A gripper hangs on a channel that slides along a robot's arm. This part backs the channel, runs in the guides, takes the ropes and holds one end of both finger pins. Datum: its centre line at the height of the finger pins, measuring upward.

- Finger pins: 6 mm, 20 mm to each side at 0.
- M4 screws for channel and blocks: 8.5 mm to each side at 104; centred at 237, 397 and 508.5. The channel's top is at 528.
- Guides: grooves 4.3 mm wide with floors 44.6 mm apart. In the rest position the guides leave a free gap from 194 to 431.
- Ropes: an M5 screw, 37 mm to one side at 272.5; up to 450 N.
- Switch striker: a pressed 5 mm spigot, 22.5 mm to the same side, at 272.5.
- Travel from the rest position: 60 down, 140 up, with a hard stop against the guides 4 mm later.

One is made.

All these jobs lie in one plane, so it is one flat plate, cut by laser from 6061-T6. The grooves ask for 4 mm thickness and 44 mm width. Anodising gives the sliding edges a hard skin.

The ropes sit outside the guides, so an ear reaches out to 47 mm. It is also the hard stop, which fixes its length: a gap of 237 mm, less 200 of travel and twice 4, leaves 29. Placed from 258 to 287, its straight edges meet the guides 4 mm past each end. The groove floors are only 0.3 mm from the bar's edges, so the ear's two inner corners have a radius of just 0.3 mm: radii of 2 mm would strike the guides about 1 mm early, 3 mm past each end. If the bar lies hard against a groove floor, the small radii can still touch, but at most 0.3 mm early. The low stress below allows such tight corners.

The ropes' offset bends the bar in its plane with 450 × 0.037 = 16.7 N·m. A section of 4 × 44 mm has 1,290 mm³, so that is 13 MPa.

At the foot the plate widens to 60 mm, which leaves 10 mm from each pin's centre to the edge. Pin and striker holes are reamed; those for the M4 screws are 4.5 mm.

CAD program (FreeCAD, mm):

```python
"""Guide bar. Backs the channel and runs in the guides (here PAD); its ear takes the eyes of both ropes, and stops on the guides.

Drawn flat, with y up the bar; y = 0 lies 452 mm above the finger pins.
"""

import FreeCAD as App
import Part
from FreeCAD import Vector

THICK = 4
CLEAR = {2: 2.4, 3: 3.4, 4: 4.5, 5: 5.5, 6: 6.6, 8: 8.5, 10: 10.5}
LEG = 35
PAD_T = 12
PAD_STACK = LEG + 2 * PAD_T
PULLEY_W = 6
PULLEY_PLAY = 0.2
AXLE_COLLAR = 4.3
ROPE_Y = PAD_STACK / 2 + AXLE_COLLAR + PULLEY_PLAY + PULLEY_W / 2
BAR_W = 44
EAR_Z = -179.5
EAR_L = 29
EAR_CORNER = 0.3  # no more than the gap between the bar's edge and the groove's floor
STRIKER_Y = 22.5
STRIKER_SPIGOT = 5
CHANNEL_W = 30
CHANNEL_TOP = 76
BAR_BOLTS = (-55, -215)
HEAD_H = 24
HEAD_FLOOR = 9
THRUST_Z = -348
THRUST_SCREW_Y = 8.5
FINGER_PIVOT = (20, -452)
FINGER_PIN = 6
PALM_R = 10


def upright(shape):
    """The edges that run through the thickness, at the outline's corners."""
    return [e for e in shape.Edges if e.BoundBox.ZLength > THICK / 2]


def outline(points, radius=0):
    """A plate with a closed outline and rounded corners."""
    wire = Part.makePolygon([Vector(x, y, 0) for x, y in points + points[:1]])
    plate = Part.Face(wire).extrude(Vector(0, 0, THICK))
    if radius:
        plate = plate.makeFillet(radius, upright(plate))
    return plate


def holes(points, d):
    """Round discs, to be cut as holes."""
    return [Part.makeCylinder(d / 2, THICK + 2, Vector(x, y, -1)) for x, y in points]


HEAD_Z = CHANNEL_TOP - HEAD_H / 2
HEAD_SCREW_Z = (HEAD_FLOOR - HEAD_H) / 2
BLOCK_SCREWS = [(0, HEAD_Z + HEAD_SCREW_Z), (-THRUST_SCREW_Y, THRUST_Z), (THRUST_SCREW_Y, THRUST_Z)]
FINGER_HOLES = [(s * FINGER_PIVOT[0], FINGER_PIVOT[1]) for s in (-1, 1)]


def palm(top):
    """The lower end of the bar, which carries the fingers' pins."""
    y, z = FINGER_PIVOT
    plate = outline([(-CHANNEL_W / 2, top), (-CHANNEL_W / 2, z + 26), (-y - PALM_R, z + 8), (-y - PALM_R, z - PALM_R), (y + PALM_R, z - PALM_R), (y + PALM_R, z + 8),
                     (CHANNEL_W / 2, z + 26), (CHANNEL_W / 2, top)], 5)
    return plate.cut(holes(FINGER_HOLES, FINGER_PIN))


def inner(edge):
    c = edge.CenterOfMass
    return abs(c.x - BAR_W / 2) < 0.01 and abs(c.y - EAR_Z) < EAR_L


foot = FINGER_PIVOT[1] + 16
part = outline([(-BAR_W / 2, CHANNEL_TOP), (-BAR_W / 2, foot), (BAR_W / 2, foot), (BAR_W / 2, EAR_Z - EAR_L / 2), (ROPE_Y + 10, EAR_Z - EAR_L / 2),
                (ROPE_Y + 10, EAR_Z + EAR_L / 2), (BAR_W / 2, EAR_Z + EAR_L / 2), (BAR_W / 2, CHANNEL_TOP)])
part = part.makeFillet(2, [e for e in upright(part) if not inner(e)])
part = part.makeFillet(EAR_CORNER, [e for e in upright(part) if inner(e)])  # a larger radius would strike the guides before the ear's edges do
part = part.fuse(palm(THRUST_Z)).removeSplitter()
part = part.cut(holes(BLOCK_SCREWS + [(0, z) for z in BAR_BOLTS], CLEAR[4]))
part = part.cut(holes([(ROPE_Y, EAR_Z)], CLEAR[5]))
part = part.cut(holes([(STRIKER_Y, EAR_Z)], STRIKER_SPIGOT))

result = part
Part.show(result)
```
